- Job: holds an upright air cylinder under the disc of a parts feeder. The cylinder knocks the disc from below to turn parts over.
- Datum: the cylinder's axis and the top of the base plate.
- Cylinder: 47 mm square body. Its foot is 152 above the plate and has four M6 threads, 12 deep, on a 32.5 square, facing down.
- Base plate: two M6 threads, 66 outward from the axis (away from the disc's centre) and 32 apart.
- The cylinder must shift at least 7 mm inward and outward, to suit the lane of the parts.
- Load: 480 N along the axis, up to ten times a second.
- Room: the drum's round wall, radius 273, is 98 outward of the axis; a motor is 90 inward.
- Dry, inside a closed drum. 300 a year.

The cylinder stands 152 mm up and its threads lie 66 mm to one side, so the simplest form is a Z: shelf, upright web and foot in one strip. I cut it from 5 mm S235 by laser, bend it twice and zinc plate it. No weld then sees the ten blows a second.

The strip is 60 wide, which covers the 47 mm body. The load tips the bracket over the heel of its foot, 45 from the axis: 480 x 45 = 22 N m. On a section of 60 x 5²/6 = 250 mm³ that is 86 MPa, a little over a third of yield. The web's bending lets the cylinder sink by about 0.7 mm at full force, which I accept.

Four 6.6 holes in the shelf take screws from below. The foot has two slots with 16 mm of travel, so the cylinder shifts 8 mm either way. At full outward shift the foot's corners still clear the wall.

The part in CadQuery (millimetres):

```python
"""Striker bracket. The cylinder's axis is x = y = 0, and x points outward; z = 0 is the underside of the base plate, whose top lies at z = 15."""

import cadquery as cq

CLEAR = {2: 2.4, 2.5: 2.9, 3: 3.4, 4: 4.5, 5: 5.5, 6: 6.6, 8: 9, 10: 11}  # ISO 273 medium

PLATE_T = 15
RING_Z = 220
RING_T = 20
DECK_Z, DECK_T = RING_Z + RING_T, 3
DISC_Z = DECK_Z + DECK_T
STRIKER_GAP = 1
STRIKER_HEAD_H = 14
RAM_L = 54
RAM_PITCH = 32.5
RAM_OUT = 7
RAM_Z = DISC_Z - STRIKER_GAP - STRIKER_HEAD_H - RAM_OUT - RAM_L
STAND_T, STAND_W, STAND_WEB, STAND_TOE, STAND_SLOT = 5, 60, 40, 92, 16
STAND_LINE = [(-30, RAM_Z - STAND_T), (STAND_WEB - STAND_T, RAM_Z - STAND_T), (STAND_WEB - STAND_T, PLATE_T), (STAND_TOE - STAND_T, PLATE_T)]
STAND_BACK = [(STAND_TOE - STAND_T, PLATE_T + STAND_T), (STAND_WEB, PLATE_T + STAND_T), (STAND_WEB, RAM_Z), (-30, RAM_Z)]
STAND_SLOTS = [(66, 16), (66, -16)]


def bend(x, z):
    return cq.selectors.NearestToPointSelector((x, 0, z))


bracket = (
    cq.Workplane("XZ")
    .polyline(STAND_LINE + STAND_BACK)
    .close()
    .extrude(STAND_W / 2, both=True)
)

# inner bends, then outer bends
bracket = (
    bracket
    .edges(bend(STAND_WEB - STAND_T, RAM_Z - STAND_T) + bend(STAND_WEB, PLATE_T + STAND_T))
    .fillet(STAND_T)
    .edges(bend(STAND_WEB, RAM_Z) + bend(STAND_WEB - STAND_T, PLATE_T))
    .fillet(2 * STAND_T)
)

# slots in the foot
bracket = (
    bracket
    .copyWorkplane(cq.Workplane("XY", origin=(0, 0, PLATE_T)))
    .pushPoints(STAND_SLOTS)
    .slot2D(STAND_SLOT + CLEAR[6], CLEAR[6])
    .cutBlind(STAND_T)
)

# ram holes in the top
bracket = (
    bracket
    .copyWorkplane(cq.Workplane("XY", origin=(0, 0, RAM_Z)))
    .rarray(RAM_PITCH, RAM_PITCH, 2, 2)
    .hole(CLEAR[6], STAND_T)
)

result = bracket
```
